A balancer's spring can hangs from a pin by an eye, and the lid joins that eye to the can's tube. The tube is steel, 254 mm outside and 222.5 mm inside. The eye is a steel block that stands on the middle of the lid with a foot of 50 × 96 mm; its pin must lie 110 mm above the tube's end, and the block is 85 mm high to the pin's centre. The pull reaches 19 kN and rises and falls with every stroke of the robot's arm. Inside the can, moving parts come to within 12 mm of the tube's end. Build rate: 80 lids a year, and the joints are never opened.

The pull enters in the middle and leaves at the rim, so the lid works as a round plate in bending, with welds at both places. Weldable S355, turned from a blank, suits that.

The pin's height less the eye's leaves 25 mm for the thickness. Treated as a plate resting on its rim, it then sees about 36 MPa under the eye. At 12 mm it would see over 150 MPa beside a weld that is loaded on every stroke, so I use the whole height.

A spigot of 222.2 mm, 4 mm deep, centres the lid in the tube while it is welded and stays 8 mm clear of the moving parts. The rim matches the tube's 254 mm outside, and its upper edge is rounded to 14 mm. The lid has no holes, so no dust can enter from above.

The rim's lower outer edge has a bevel of 6 mm × 45° all round for its weld. With square edges, lid and tube would meet flush, which leaves no corner for a fillet and no groove, so the bead would hold only by a skin. Filled, the bevel's groove gives a weld 6 mm deep, which the 19 kN pull directly with about 4 MPa.

CAD program (FreeCAD, mm):

```python
"""Can lid."""

import math
import FreeCAD as App
import Part
from FreeCAD import Vector

CAN_D = 254
CAN_WALL = 16
CAN_LID = 25
CAN_BORE = CAN_D - 2 * CAN_WALL + 0.5
CAN_LID_STEPS = [(CAN_BORE - 0.3, -4, 0), (CAN_D, 0, CAN_LID)]
CAN_LID_BEVEL = 6  # at 45 degrees: the groove for the weld to the tube
CAN_LID_ROUND = 14


def can_lid_contour():
    spigot, r = CAN_LID_STEPS[0], CAN_D / 2
    middle = Vector(r - CAN_LID_ROUND, 0, CAN_LID - CAN_LID_ROUND)
    diagonal = CAN_LID_ROUND * math.sqrt(0.5)
    arc_start = middle + Vector(CAN_LID_ROUND, 0, 0)
    arc_end = middle + Vector(0, 0, CAN_LID_ROUND)
    lower = Part.makePolygon([
        Vector(0, 0, CAN_LID),
        Vector(0, 0, spigot[1]),
        Vector(spigot[0] / 2 - 1, 0, spigot[1]),
        Vector(spigot[0] / 2, 0, spigot[1] + 1),
        Vector(spigot[0] / 2, 0, 0),
        Vector(r - CAN_LID_BEVEL, 0, 0),
        Vector(r, 0, CAN_LID_BEVEL),
        arc_start,
    ])
    arc = Part.Arc(arc_start, middle + Vector(diagonal, 0, diagonal), arc_end).toShape()
    top = Part.LineSegment(arc_end, Vector(0, 0, CAN_LID)).toShape()
    return Part.Wire(lower.Edges + [arc, top])


lid = Part.Face(can_lid_contour()).revolve(Vector(0, 0, 0), Vector(0, 0, 1), 360)

result = lid
Part.show(result)
```
